A vacuum gripper lifts cartons by their tops. Its underside is a flat metal plate, 365 x 250 mm with 3 mm corner radii, and no screw heads stand out. We need the soft layer that seals between plate and carton.

From the plate's centre, 24 suction valves open flush, each through a small hole, at x ±31, ±89, ±147 and y ±28, ±82 mm. Each valve shuts itself if its port is not covered, so ports must not leak into each other.

Cartons weigh up to 14 kg and measure at least 400 x 300 mm. Their tops have tape, flap gaps and a bulge of several millimetres. The vacuum is up to 0.7 bar below the surrounding air. The layer wears and is replaced in the field. 300 a year for new machines.

Holding force comes from the open area against the carton, so each port widens to a Ø30 hole in the pad. That is 707 mm² and, at 0.7 bar, 49 N per port, or 1,190 N for all 24. Holes of Ø10 would give only 132 N in total, less than the 137 N that a 14 kg carton weighs.

Between holes at least 24 mm of foam is left, and at the edge 20.5 mm. Each port thus keeps its own seal when tape or a flap gap crosses its neighbour.

The pad is 25 mm thick, so it can give by several millimetres over a bulge and still press all round. It follows the plate's outline, which makes a new pad easy to line up when it is glued on.

It is routed from closed-cell foam sheet, as open cells would let air through from port to port and in from the edge. No cutting die is needed, and the holes' walls stay straight through 25 mm.

CAD program (OpenSCAD, mm):

```openscad
// Foam pad.

$fn = 96;

l = 365;
w = 250;
corner = 3;
foam_t = 25;
cup_d = 30;
ports = [for (x = [-147, -89, -31, 31, 89, 147], y = [-82, -28, 28, 82]) [x, y]];
eps = 0.01;

module disc(d, z0, z1, at = [[0, 0]]) {
    for (p = at)
        translate([p[0], p[1], z0])
            cylinder(d = d, h = z1 - z0);
}

module rectangle(l, w, radius) {
    offset(r = radius)
        square([l - 2 * radius, w - 2 * radius], center = true);
}

module foam_pad() {
    difference() {
        linear_extrude(height = foam_t)
            rectangle(l, w, corner);
        disc(cup_d, -eps, foam_t + eps, ports);
    }
}

foam_pad();
```
